- A 200 g battery pack lies in a bay of a floor robot, open below and shut by a door. This part keeps it from rattling.
- Datum: the bay's roof, a flat of at least 68 x 35 mm.
- The pack rests on the door. Its top is two round cell backs along the bay, 18.6 apart and 65 long, 2.0 below the roof.
- The part stays in the bay when the pack is changed, and goes in from below.
- Load: the pack's 2 N when the robot is turned over, plus knocks and the roller's vibration.
- Height of cells and bay varies by a few tenths.
- 50,000 a year.

A gap of 2.0 that varies by tenths wants something soft that is always squeezed. Foam sheet 3 thick is pressed to two thirds on the cells' backs, so it still pushes when the gap is a little larger, and the door still closes when it is smaller.

The blank is 48 x 30. The width covers the crests of both cell backs and reaches 5.7 past each; the length supports most of the cells and stays well clear of the bay's rounded corners.

It is die-cut from self-adhesive sheet and stuck to the roof, so it stays there when the pack comes out. Corners of radius 3 give an edge that doesn't start to peel. A moulded spring finger would need steel in the bay's core and would press on one spot of a cell.

CAD program (CadQuery, mm):

```python
"""Battery pad. The face at z = 3 sticks to the bay's roof, z = 0 faces the cells, and x runs along them."""

import cadquery as cq

PACK_PAD = (48.0, 30.0, 3.0)

result = (
    cq.Workplane("XY")
    .box(*PACK_PAD, centered=(True, True, False))
    .edges("|Z")
    .fillet(3)
)
```
